On top of a small tracked robot, a holder carries a display of 31 x 17.6 x 1.6 mm, centred at x -12.5, whose flex leaves to the rear. Zero is the middle of the deck's top face, with x to the rear. The deck is 1.2 mm thick and lies 3.2 mm above the main board, with 2.4 mm holes at x -26.6 and -1.5, y ±9, and 8 x 1.6 mm slots centred at x -7.3, y ±5.25. Solder beads 1.2 mm high lie along the walls at x -21.8, 5.2 mm long. The walls' inner faces at y ±12.2 rise 1.6 mm, but are cut away to the deck from x -10.2 to 10.2. The walls are 1.2 mm thick, and the tracks run past them from y ±13.7 outward. A flex antenna of 14 x 3 mm and a turn of its lead go inside the holder, and a loop of cell lead stands 1.2 mm high in a deck opening at x 1.7 to 6.1, y -10.7 to -6.7. An overturned robot rests 6.7 mm above the deck, which the holder mustn't reach. It comes off by hand for repairs; 1,000 a year.

Hooks, pegs and a hollow underside in one small piece, 1,000 times a year, suit resin printing. It is printed upright, so the support marks stay on the hidden side.

The holder is 6 mm high, 0.7 under the limit. The display lies in a bed 1.8 mm deep, so its glass is 0.2 mm below the rim, and the bed is open to the rear for the flex. Under its 0.8 mm floor are 3.4 mm of room for antenna and lead. Doors in the sides clear the solder beads, and one in the rear end clears the cell's lead. The rear part widens into the walls' cut-outs.

Four 2.2 mm pegs locate it. Two hooks, 7 mm wide and 0.6 thick, overlap the deck's underside by 0.3 mm. Over a free length of 4.6 mm this bends them to 1.5 x 0.6 x 0.3 / 4.6² = 1.3% strain. Their barbs are ramped on both sides, so a pull of about 12 N should free the holder.

The part in CadQuery (millimetres):

```python
"""Screen holder."""

import cadquery as cq

PLATE = 1.2
PAD_X = 21.8
PAD_L = 5.2
BEAD_H = 1.2
LEAD_IN = 0.3
WIRE_WAY = (1.7, 6.1, -10.2, -5.1)  # x0, x1, y0, y1 of the cell lead's opening in the main board
WIRE_OPENING = (*WIRE_WAY[:2], -10.7, -6.7)  # and of the one in the deck
SCREEN_L, SCREEN_W, SCREEN_T, SCREEN_X = 31, 17.6, 1.6, -12.5
HOLDER_FRONT, HOLDER_REAR, HOLDER_W, HOLDER_H, HOLDER_R = -28.7, 3, 23, 6, 2  # lower than the lugs, so that an upset robot lies on its tracks
EAR_FRONT, EAR_TOP_W, EAR_FOOT_W = -10, 24.4, 26.6
HOLDER_WALL, HOLDER_ROOF, SCREEN_SUNK = 1, 0.8, 0.2
SCREEN_UP = HOLDER_H - SCREEN_SUNK  # top of the glass, above the deck
HOOK_AT = (-7.3, 6)
HOOK_L = 7
HOOK_T = 0.6
HOOK_BARB = 0.35
HOOK_RAMP = 0.25
PEGS, PEG_D = [(x, y) for x in (-26.6, -1.5) for y in (-9, 9)], 2.2


def span(x0, x1, y0, y1):
    """A rectangle given by its sides."""
    return [(x0, y0), (x1, y0), (x1, y1), (x0, y1)]


length, middle = HOLDER_REAR - HOLDER_FRONT, (HOLDER_REAR + HOLDER_FRONT) / 2
room_h = SCREEN_UP - SCREEN_T - HOLDER_ROOF
hook_x, hook_y = HOOK_AT

holder = (
    cq.Workplane("XY")
    .moveTo(middle, 0)
    .rect(length, HOLDER_W)
    .extrude(HOLDER_H)
    .edges("|Z and <X")
    .fillet(HOLDER_R)
    .faces(">Z")
    .edges("not >X")
    .fillet(0.4)
)

ears = (  # they stand in the walls' notches
    cq.Sketch()
    .polygon([(-EAR_FOOT_W / 2, 0), (EAR_FOOT_W / 2, 0), (EAR_TOP_W / 2, HOLDER_H), (-EAR_TOP_W / 2, HOLDER_H), (-EAR_FOOT_W / 2, 0)])
    .vertices(">Y")
    .fillet(0.5)
)
holder = holder.union(cq.Workplane("YZ").workplane(offset=EAR_FRONT).placeSketch(ears).extrude(HOLDER_REAR - EAR_FRONT))

bed = (  # the screen's bed, open to the rear
    cq.Workplane("XY")
    .workplane(offset=SCREEN_UP - SCREEN_T)
    .moveTo(SCREEN_X + 0.5, 0)
    .rect(SCREEN_L + 1.2, SCREEN_W + 0.2)
    .extrude(SCREEN_T + SCREEN_SUNK)
)
room = (  # room for the aerial and its lead
    cq.Workplane("XY")
    .moveTo(middle, 0)
    .rect(length - 2 * HOLDER_WALL, HOLDER_W - 2 * HOLDER_WALL)
    .extrude(room_h)
    .edges("|Z")
    .fillet(HOLDER_R - HOLDER_WALL)
)
door = (  # the cell lead's door
    cq.Workplane("XY")
    .polyline(span(0, HOLDER_REAR, HOLDER_WALL - HOLDER_W / 2, WIRE_OPENING[3]))
    .close()
    .extrude(room_h)
)
pads = cq.Workplane("XY").moveTo(-PAD_X, 0).rect(PAD_L + 0.6, HOLDER_W).extrude(BEAD_H)  # clears the deck's front solder pads
holder = holder.cut(bed).cut(room).cut(door).cut(pads)

holder = (
    holder
    .union(cq.Workplane("XY").pushPoints(PEGS).circle(PEG_D / 2 + 0.6).extrude(room_h))
    .union(cq.Workplane("XY").pushPoints(PEGS).circle(PEG_D / 2).extrude(-(PLATE - 0.2)))
    .edges("<Z")
    .chamfer(LEAD_IN)
)

# two hooks snap under the deck; their ramps let go at a pull of about 12 N
crest = -PLATE - HOOK_RAMP
hook = (
    cq.Workplane("YZ")
    .workplane(offset=hook_x)
    .polyline([(hook_y - HOOK_T, room_h), (hook_y - HOOK_T, crest - 1.2), (hook_y - 0.15, crest - 1.2), (hook_y + HOOK_BARB, crest - 0.2),
               (hook_y + HOOK_BARB, crest), (hook_y, -PLATE), (hook_y, room_h)])
    .close()
    .extrude(HOOK_L / 2, both=True)
)

result = holder.union(hook).union(hook.mirror("XZ"))
```
